The work table of a grinder, about 450 kg, hangs on an upright hinge pin at one side and swings out for service. The hinge is carried by a box whose flat top plate, 10 mm thick and 100 mm wide, meets the table's upright side wall at a right angle. That wall rises 105 mm above the plate and is also 10 mm thick. Design the stiffener for this inner corner; two are fitted, so 80 a year. With the table swung out, the hinge pulls the top plate away from the wall with about 8 kN. Nothing may stand above the wall or beyond the plate's outer edge.

The pull tries to open the corner between plate and wall, so the stiffener has to tie both over as long a line as there is room for. A triangular plate welded into the corner does that with the least metal. I cut it by laser from 10 mm S235, the same thickness as its neighbours, so that the welds suit both sides.

Both legs reach 100 mm from the corner. That uses the plate's full width and stays 5 mm below the top of the wall. The tips end in 4 mm flats, because a knife edge would burn away in welding.

The right-angled corner is taken off by 10 mm x 45°. The fillet weld between plate and wall runs through there, and a bead with 7 mm legs would hold a sharp-cornered gusset about 3.5 mm off both faces. The cut clears that bead by 2 mm.

If the two gussets alone carried the 8 kN, each would have 90 x 10 = 900 mm² against the wall, or 4.4 N/mm² in direct pull. The table is stress-relieved and painted with them in place.

The model, in build123d:

```python
"""Ear gusset."""

from build123d import *

X = Vector(1, 0, 0)
Y = Vector(0, 1, 0)
Z = Vector(0, 0, 1)
HERE = Location()
APRON_T = 10


def both(half, middle=0):
    return middle - half, middle + half


def outline(*corners):
    """A polygon; a third number rounds that corner."""
    with BuildSketch() as sketch:
        Polygon(*[c[:2] for c in corners], align=None)
        for c in corners:
            if len(c) > 2:
                fillet(sketch.vertices().sort_by_distance((c[0], c[1], 0))[0], c[2])
    return sketch.sketch


def prism(sketch, axis, span, mode=Mode.ADD, frame=HERE):
    """Extrudes a sketch in (y, z), (x, z) or (x, y) along the third axis, over the span."""
    plane, way = {"x": (Plane.YZ, X), "y": (Plane.XZ, Y), "z": (Plane.XY, Z)}[axis]
    start = frame * Pos(way * min(span)) * plane.location
    extrude(sketch.moved(start), amount=max(span) - min(span), dir=(frame * Pos(way)).position - frame.position, mode=mode)


with BuildPart() as part:
    # The cut corner clears the weld between plate and wall
    prism(outline((0, 10), (0, 100), (-4, 100), (-100, 4), (-100, 0), (-10, 0)), "y", both(APRON_T / 2))

result = part.part
```
